The cover of an outdoor meter test block is held by thumb nuts on two of these. Heights are from the bracket behind the block. The plastic base has a hexagonal pocket 11.9 mm across flats, open below, with its floor at 11.5 mm; from there a 6.6 mm hole runs up to a boss at 23 mm. A clear insulating sleeve 41.5 mm long and a 1/4-28 nut 4 mm high go on above the boss and tighten against it. The tip has to be at 92.5 mm, threaded 1/4-28 for the thumb nut, with a 2 mm cross hole for seal wire near its end. With the cover off, it must take 100 N sideways at the tip without bending. 20,000 a year.

A knock at the tip decides the material. Ignoring help from the sleeve, 100 N acts 45 mm above the lower end of the thread, where a root of about 5.25 mm sees some 320 MPa. Soft steel would be close to bending, so this is boron bolt steel, toughened after forming and zinc plated against the damp.

The head is a hexagon 11.1 mm across flats and 4 mm high. It can't turn in the pocket, so the sleeve's nut is tightened from above with one wrench.

The thread runs from 47.5 to 87.5 mm. That takes the sleeve's nut at 64.5 mm and leaves 19 mm above it for the cover. The last 5 mm is reduced to 5 mm diameter, which guides the thumb nut on and keeps the seal hole out of the thread. The hole is 2.7 mm below the tip. Heading and thread rolling suit the long, slim shape better than turning it from hexagon bar.

CAD program (CadQuery, mm):

```python
"""Cover stud, tip up; z = 0 is the top of its head, at the pocket's floor, 11.5 mm above the bracket."""

import math

import cadquery as cq

POST_D = 6.35
DECK_Z = 11.5
THREAD_CHAMFER = 0.5
POST_TOP = 92.5
POST_TIP_D = 5
POST_TIP_L = 5
SEAL_HOLE = 2
SEAL_DOWN = 2.7
POST_AF, POST_HEAD_H = 11.1, 4  # hexagon head in the underside
POST_L = POST_TOP - DECK_Z

shank = POST_L - POST_TIP_L
stud = (
    cq.Workplane("XY")
    .circle(POST_D / 2)
    .extrude(shank)
    .faces(">Z")
    .edges()
    .chamfer(THREAD_CHAMFER)
)
tip = cq.Workplane("XY").circle(POST_TIP_D / 2).extrude(POST_L)
head = (
    cq.Workplane("XY")
    .polygon(6, POST_AF / math.cos(math.pi / 6))
    .extrude(-POST_HEAD_H)
)
seal_hole = (
    cq.Workplane("YZ", origin=(-POST_D, 0, POST_L - SEAL_DOWN))
    .circle(SEAL_HOLE / 2)
    .extrude(2 * POST_D)
)

result = stud.union(tip).union(head).cut(seal_hole)
```
